A small quadcopter shows its state by lamps at the tail. This part brings their light out through the roof and closes the hole.

Datum: centre of the roof window, at the level of the collar's lower face.
- The window is 12.1 x 2.7 mm with 1 mm corners, long side across the craft, and widens slightly upward.
- A collar round it, 14.4 x 5.0 mm outside, offers a flat lower face at z 0.
- The roof's outer face slopes at 45°, falling toward the tail, and crosses the window's centreline at z 6. The part should lie flush with it.
- The lamps sit on a circuit board whose top is at z −4.7. Keep the first 3 mm above the board free.
- The part goes in from inside the roof, before the hull is closed, and must not come out when pushed or pulled from outside.
- Dry use, 0 to 35 °C; 50,000 a year.

Light has to cross about 7 mm from the inside of the roof to its surface, so I make the part a solid clear block instead of a thin pane. Polycarbonate is clear and survives knocks, and it moulds to shape in one shot.

The block is 12 x 2.6 mm at the seat, 0.05 mm smaller than the window on each side, and narrows upward by 0.6° so that it enters from below and leaves its mould. Its top is cut at 45° to continue the roof. I have that slope frosted in the mould, spark-eroded to about Ra 3 µm, so that it scatters light outward and glows. A polished slope fails at the part's main task: light that rises straight from a lamp meets it at 45°, 6° past the 39° at which polycarbonate starts to reflect all of it, and is thrown forward into the collar. The other faces stay polished: the lower one lets the light in, and the sides' 0.6° is too little for a frosted face to leave the mould unscuffed.

A flange of 14 x 4.6 mm and 1.2 mm thick stands out 1 mm all round underneath. It can't pass the window, so a pull from outside meets the collar, and its upper face takes the glue that resists a push. It stays inside the collar's outline and ends 3.5 mm above the board. The gate sits on the flange's short edge, where no one sees the mark.

The part in FreeCAD (millimetres):

```python
"""Tail lens, in the craft's frame: the brief's datum lies at (0, 55, 41), and +y points to the tail."""

import math
import FreeCAD as App
import Part
from FreeCAD import Vector

WALL = 1.2
DRAFT = 1.0
RIB_DRAFT = 0.6
FACET_Z = 53
FACET_Y = 49
LAMP_Y, LAMP_W, LAMP_L, LAMP_SEAT_Z = 55, 12, 2.6, 41


def tan(degrees):
    return math.tan(math.radians(degrees))


def profile(w, l, r, y, z):
    """A rounded rectangle, centred on (0, y), at height z."""
    x, dy = w / 2 - r, l / 2 - r
    centres = [(x, y + dy), (-x, y + dy), (-x, y - dy), (x, y - dy)]
    arcs = [
        Part.makeCircle(r, Vector(cx, cy, z), Vector(0, 0, 1), 90 * k, 90 * (k + 1))
        for k, (cx, cy) in enumerate(centres)
    ]
    edges = []
    for arc, following in zip(arcs, arcs[1:] + arcs[:1]):
        edges += [arc, Part.makeLine(arc.Vertexes[-1].Point, following.Vertexes[0].Point)]
    return Part.Wire(edges)


def prism(w, l, r, y, z0, z1, draft=RIB_DRAFT):
    """True to its corners at z0, and growing by the draft toward z1."""
    d = abs(z1 - z0) * tan(draft)
    return Part.makeLoft([profile(w, l, r, y, z0), profile(w + 2 * d, l + 2 * d, r + d, y, z1)], True, True)


def tail_facet():
    """The space under the tail's 45 degree facet."""
    x = -LAMP_W
    outline = Part.makePolygon([
        Vector(x, FACET_Y, FACET_Z - 16),
        Vector(x, FACET_Y + 16, FACET_Z - 16),
        Vector(x, FACET_Y, FACET_Z),
        Vector(x, FACET_Y, FACET_Z - 16),
    ])
    return Part.Face(outline).extrude(Vector(2 * LAMP_W, 0, 0))


lens = prism(LAMP_W, LAMP_L, 1, LAMP_Y, LAMP_SEAT_Z, 54, -RIB_DRAFT)
# The roof's slope: frosted in the mould to Ra 3 µm, as a polished one reflects the lamps' light forward
lens = lens.common(tail_facet())
lens = lens.fuse(prism(LAMP_W + 2, LAMP_L + 2, 1, LAMP_Y, LAMP_SEAT_Z - WALL, LAMP_SEAT_Z, -DRAFT))

result = lens.removeSplitter()
Part.show(result)
```
